Design the hub of a field robot's spoked, belt-driven wheel. Positions run along the axle from the rim's middle plane, positive outboard.

- Turns on a fixed 20 mm axle in two sealed bearings, 20 x 42 x 12 mm, between fork faces at −72 and +42. Each end needs 6 mm for a spacer.
- Carries a belt pulley with a 50 mm bore, centred at −53. With its side flanges it is 25 mm wide, held by four M5 screws on a 64 mm circle.
- Holds a 406 cycle rim with 16 holes by 2 mm bent-head spokes. Spokes must be replaceable with the pulley off.
- Torque: 35 N m rated, 50 N m peak.
- Wheel load 417 N; side force 209 N at the tyre, 240 mm from the axis.
- Mud and rain.
- 80 a year.

All the working surfaces are round and share one axis, so the hub is turned from 6061 bar and anodised. It is 102 mm long, which fills the fork less the two spacers. The bearing seats lie at its ends, 90 mm between centres. The side force then loads each bearing with 209 × 240 / 90 = 557 N.

The pulley slides on the 50 mm body and meets a flange 76 mm across and 10 mm thick, tapped for its screws. At 50 N m each screw's share is 50 / (4 × 0.032) = 390 N, which the clamped faces carry by friction.

Two 3 mm spoke flanges, 94 mm across, stand 24 mm either side of the rim's plane, with eight 2.5 mm holes each. The holes lie on an 86 mm circle. On the drive side, this lets a spoke be pushed through past the 76 mm flange. Between the bearings the bore is opened to 35 mm, which leaves a shoulder for each outer ring.

The outboard holes need the same circle, or their spokes couldn't be replaced without bending them. The drive side's spoke flange stands 45 mm behind these holes: from a 60 mm circle a spoke would have to lean 22° to pass it, and a 2.5 mm hole through 3 mm lets it lean only 9°. From 86 mm, a lean of 6° takes a spoke past the opposite flange, on either side. On the drive side, a spoke that leans so still clears the 76 mm flange by 2 mm.

The wheel's designer is asked to order the outboard spokes 153 mm long, like those on the drive side, instead of 164 mm.

The part in build123d (millimetres):

```python
"""Hub. Along z, which points outboard."""

import math
from build123d import *

RIM_IN_D = 376
SHIELD_IN = -90
SHIELD_STANDOFF = 10
FORK_T = 8
FORK_OUT = 42
FORK_IN = SHIELD_IN + SHIELD_STANDOFF + FORK_T
BELT_X = -53
PULLEY_W = 22
BELT_FLANGE = (100, 1.5)
WHEEL_BEARING = (20, 42, 12)
SLEEVE_L = 6
HUB_D, HUB_BORE, HUB_DRIVE, PULLEY_PCD = 50, 35, (76, 10), 64
SPOKES, SPOKE_D, SPOKE_HOLE, SPOKE_LEAD, SPOKE_PCD, SPOKE_FLANGE, SPOKE_X = 16, 2, 2.5, 17, (86, 86), (4, 3), 24  # circles outboard and on the drive side; flange rim and thickness
BEARING_FIT = 0.02
DOWN = (Align.CENTER, Align.CENTER, Align.MAX)
X, Y, Z = Vector(1, 0, 0), Vector(0, 1, 0), Vector(0, 0, 1)


def sin(degrees):
    return math.sin(math.radians(degrees))


def cos(degrees):
    return math.cos(math.radians(degrees))


def ring(pcd, count, start=0):
    """Points on a bolt circle."""
    return [(pcd / 2 * cos(start + 360 * k / count), pcd / 2 * sin(start + 360 * k / count)) for k in range(count)]


def outline(*points, plane=Plane.XY):
    """A sketch through points; a third number rounds that corner."""
    with BuildSketch() as sketch:
        Polygon(*[p[:2] for p in points])
        for x, y, radius in (p for p in points if len(p) > 2):
            fillet(sketch.vertices().sort_by_distance((x, y, 0))[0], radius)
    return plane * sketch.sketch


def section(*points):
    """Half section of a round piece, (diameter, z) in turn; a third number chamfers that corner."""
    chain, out = [Vector(p[0] / 2, p[1]) for p in points], []
    for k, (p, here) in enumerate(zip(points, chain)):
        out += [here + (chain[(k + way) % len(chain)] - here).normalized() * p[2] for way in (-1, 1)] if len(p) > 2 else [here]
    return outline(*[(v.X, v.Y) for v in out], plane=Plane.XZ)


def facing(at, normal):
    """A place whose z looks along normal."""
    normal = Vector(normal).normalized()
    side = Y if abs(normal.X) > 0.9 else X
    return Plane(at, x_dir=side - normal * normal.dot(side), z_dir=normal).location


def under(z, points):
    return [facing((x, y, z), -Z) for x, y in points]


def drill(places, d, depth):
    with Locations(*places):
        Cylinder(d / 2, depth, align=DOWN, mode=Mode.SUBTRACT)


HUB_IN, HUB_OUT = FORK_IN + SLEEVE_L, FORK_OUT - SLEEVE_L


def spoke_line(k):
    """Elbow and rim end of a spoke, with the wheel's axis along z."""
    side, angle = (-1) ** k, 360 * k / SPOKES
    lead = angle + SPOKE_LEAD * (-1) ** (k // 2)
    return (Vector(SPOKE_PCD[k % 2] / 2 * cos(lead), SPOKE_PCD[k % 2] / 2 * sin(lead), side * (SPOKE_X + (SPOKE_FLANGE[1] + SPOKE_D) / 2)),
            Vector((RIM_IN_D / 2 + 3) * cos(angle), (RIM_IN_D / 2 + 3) * sin(angle), 0))


od, wide = WHEEL_BEARING[1] - BEARING_FIT, WHEEL_BEARING[2]
drive = BELT_X + PULLEY_W / 2 + BELT_FLANGE[1]
flange = lambda z, d, t: [(HUB_D, z), (d, z), (d, z + t), (HUB_D, z + t)]
with BuildPart() as hub:
    revolve(section((od, HUB_IN, 0.5), (HUB_D, HUB_IN, 0.5), *flange(drive, *HUB_DRIVE), *[p for k in (1, 0) for p in flange((-1) ** k * SPOKE_X - SPOKE_FLANGE[1] / 2, SPOKE_PCD[k] + 2 * SPOKE_FLANGE[0], SPOKE_FLANGE[1])],
                    (HUB_D, HUB_OUT, 0.5), (od, HUB_OUT, 0.5), (od, HUB_OUT - wide), (HUB_BORE, HUB_OUT - wide), (HUB_BORE, HUB_IN + wide), (od, HUB_IN + wide)), Axis.Z)
    drill(under(drive, ring(PULLEY_PCD, 4, 45)), 5, HUB_DRIVE[1])
    drill([Pos(elbow.X, elbow.Y, math.copysign(SPOKE_X, elbow.Z) + SPOKE_FLANGE[1] / 2) for elbow, _ in map(spoke_line, range(SPOKES))], SPOKE_HOLE, SPOKE_FLANGE[1])

result = hub.part
```
